In each wing of a small tilt-rotor aircraft, one beam carries the rotor's housing and passes its load to two carbon spars. Measured back from the nose and up from the ground, the 6 mm spars cross it at 142 and 190 mm, height 32.5, and must slide through; the housing's two halves clamp it from both sides, 6 mm apart, with 2 mm screws at 67 and 89, also at height 32.5. Behind 104 mm the beam is bonded into foam whose top lies at height 59 there, falling to 49 at 190. Motor leads need the space below height 27, a servo with its lugs lies above 44 between 69 and 102, its lead crosses over the left wing's beam at 101, height 43, and a crank sweeps 11 mm round a pivot at 59, height 48.5. The rotor pulls up with 3.5 N at 40 mm; tilted forward in flight, its motor twists the beam with up to 0.045 N m. The yearly number is 6,000.

The thrust acts 102 mm ahead of the front spar, so the moment peaks there at 3.5 N × 0.102 m = 0.36 N m. The spars take it as a pair of forces, 10.9 N up and 7.4 N down. The beam is therefore deepest at the front spar, 17 mm, and falls to 9 mm at both ends, which also keeps it under the servo and clear of the crank.

Glass-filled nylon gives stiffness for little weight, and moulding forms ribs and bores together. The tool parts in the middle of the web, with pockets from both sides. Flanges, web and ribs are about 0.9 mm thick. The ribs run diagonally, because an open section with upright ribs would twist easily.

The bores are 6.2 mm with lead-ins, so the spars slide in from either side. Bosses round the 2.2 mm screw holes take the clamping. The glue takes the plain crest and, on the flanks, the edges of flanges and ribs.

CAD program (FreeCAD, mm):

```python
"""Nacelle beam. In the solid, X = 0 is the middle of the web, Y = 0 the aircraft's nose with aft negative, and Z = 0 the spars' axis,
32.5 above the ground; SPAR_Z, CHANNEL_Z and the heights in BEAM_CREST count from the ground."""

import math
import FreeCAD as App
import Part
from FreeCAD import Vector

DRAFT = 1
NACELLE_FRONT = -104
TUBE_D = 6
TUBE_PLAY = 0.2
SPARS = (-142, -190)
SPAR_Z = 32.5
FITTING = (7, 58, 9)  # another part, at the wing's root: deep, long, high; the beam's ends share its height
CHANNEL_Z = SPAR_Z + FITTING[2] / 2
BEAM_WIDTH, BEAM_SCREWS = 6, (-67, -89)  # a driver reaches both ahead of the leading edge
BEAM_CREST = [(BEAM_SCREWS[0], CHANNEL_Z), (-86, 41), (NACELLE_FRONT, 42), (-118, 45), (-148, 45), (SPARS[1], CHANNEL_Z)]  # y, z: deepest at the front spar
BEAM_WALL, BEAM_BAYS = 0.9, 12  # flanges, web and diagonal ribs
BOSS_D = 6.2
M2_CLEAR = 2.2


def smooth(rows, t):
    """The values at t on curves that pass through the rows and never overshoot them."""
    rows = sorted(rows)
    t = min(max(t, rows[0][0]), rows[-1][0])
    k = min(sum(r[0] <= t for r in rows), len(rows) - 1) - 1

    def rate(i):
        i = min(max(i, 0), len(rows) - 2)
        return [(v - u) / (rows[i + 1][0] - rows[i][0]) for u, v in zip(rows[i][1:], rows[i + 1][1:])]

    def slope(i):
        return [2 * p * q / (p + q) if p * q > 0 else 0 for p, q in zip(rate(i - 1), rate(i))]

    h = rows[k + 1][0] - rows[k][0]
    u = (t - rows[k][0]) / h
    return [(1 + 2 * u) * (1 - u) ** 2 * a + u * (1 - u) ** 2 * h * p + u * u * (3 - 2 * u) * b + u * u * (u - 1) * h * q
            for a, b, p, q in zip(rows[k][1:], rows[k + 1][1:], slope(k), slope(k + 1))]


def beam_section(crest, high, x, inset):
    """The beam's outline at x, drawn in by the inset."""
    points = [Vector(x, y, z) for y, z in crest]
    normals = [(b - a).cross(Vector(1, 0, 0)).normalize() for a, b in zip(points, points[1:])]
    top = [points[0] - Vector(0, 0, inset / normals[0].z)]
    for p, m, n in zip(points[1:-1], normals, normals[1:]):
        top.append(p - (m + n) * (inset / (1 + m.dot(n))))
    top.append(points[-1] - Vector(0, 0, inset / normals[-1].z))
    front, rear, r = crest[0][0], crest[-1][0], high / 2 - inset
    low_front, low_rear = Vector(x, front, -r), Vector(x, rear, -r)
    edges = [Part.LineSegment(a, b).toShape() for a, b in zip(top, top[1:])]
    edges.append(Part.Arc(top[-1], Vector(x, rear - r, 0), low_rear).toShape())
    edges.append(Part.LineSegment(low_rear, low_front).toShape())
    edges.append(Part.Arc(low_front, Vector(x, front + r, 0), top[0]).toShape())
    return Part.Wire(edges)


def disc(y, radius):
    return Part.Face(Part.Wire(Part.makeCircle(radius, Vector(0, y, 0), Vector(-1, 0, 0))))


def make_nacelle_beam():
    """Both spars pass through it, so they take the rotor's moment as a pair of forces; its diagonal ribs stiffen it in twist."""
    high, bore, crest = FITTING[2], TUBE_D + TUBE_PLAY, [(y, z - SPAR_Z) for y, z in BEAM_CREST]
    (front, _), (rear, _) = crest[0], crest[-1]
    knots = [front + (rear - front) * k / BEAM_BAYS for k in range(BEAM_BAYS + 1)]
    zigzag = [Vector(0, y, smooth(crest, y)[0] if k % 2 else -high / 2) for k, y in enumerate(knots)]
    outline = beam_section(crest, high, 0, 0)

    solid_areas = []
    for a, b in zip(zigzag, zigzag[1:]):
        side = (b - a).cross(Vector(1, 0, 0)).normalize() * (BEAM_WALL / 2)
        solid_areas.append(Part.Face(Part.makePolygon([a + side, b + side, b - side, a - side, a + side])))
    solid_areas += [disc(y, high / 2 + 0.2) for y in SPARS]
    solid_areas += [disc(y, BOSS_D / 2) for y in BEAM_SCREWS]
    bays = Part.Face(outline.makeOffset2D(-BEAM_WALL).Wires[0]).cut(solid_areas)

    inset = BEAM_WIDTH / 2 * math.tan(math.radians(DRAFT / 2))
    beam = Part.makeLoft([
        beam_section(crest, high, -BEAM_WIDTH / 2, inset),
        outline,
        beam_section(crest, high, BEAM_WIDTH / 2, inset),
    ], True, True)

    cuts = []
    narrowing = (BEAM_WIDTH - BEAM_WALL) / 2 * math.tan(math.radians(DRAFT))
    for bay in bays.Faces:
        if bay.Area > 12:
            core = bay.OuterWire.makeOffset2D(-0.6).Wires[0]
            rim = core.makeOffset2D(0.6).Wires[0]
            floor = core.makeOffset2D(0.6 - narrowing).Wires[0]
            for way in (1, -1):
                cuts.append(Part.makeLoft([
                    rim.translated(Vector(way * BEAM_WIDTH / 2, 0, 0)),
                    floor.translated(Vector(way * BEAM_WALL / 2, 0, 0)),
                ], True, True))
    beam = beam.cut(cuts)

    holes = [(y, bore / 2) for y in SPARS] + [(y, M2_CLEAR / 2) for y in BEAM_SCREWS]
    for y, radius in holes:
        beam = beam.cut(Part.makeCylinder(radius, 2 * BEAM_WIDTH, Vector(-BEAM_WIDTH, y, 0), Vector(1, 0, 0)))
    for y in SPARS:  # lead-ins
        for way in (1, -1):
            beam = beam.cut(Part.makeCone(bore / 2 + 0.6, bore / 2 - 0.1, 0.7, Vector(way * (BEAM_WIDTH / 2 + 0.05), y, 0), Vector(-way, 0, 0)))
    return beam


result = make_nacelle_beam()
Part.show(result)
```
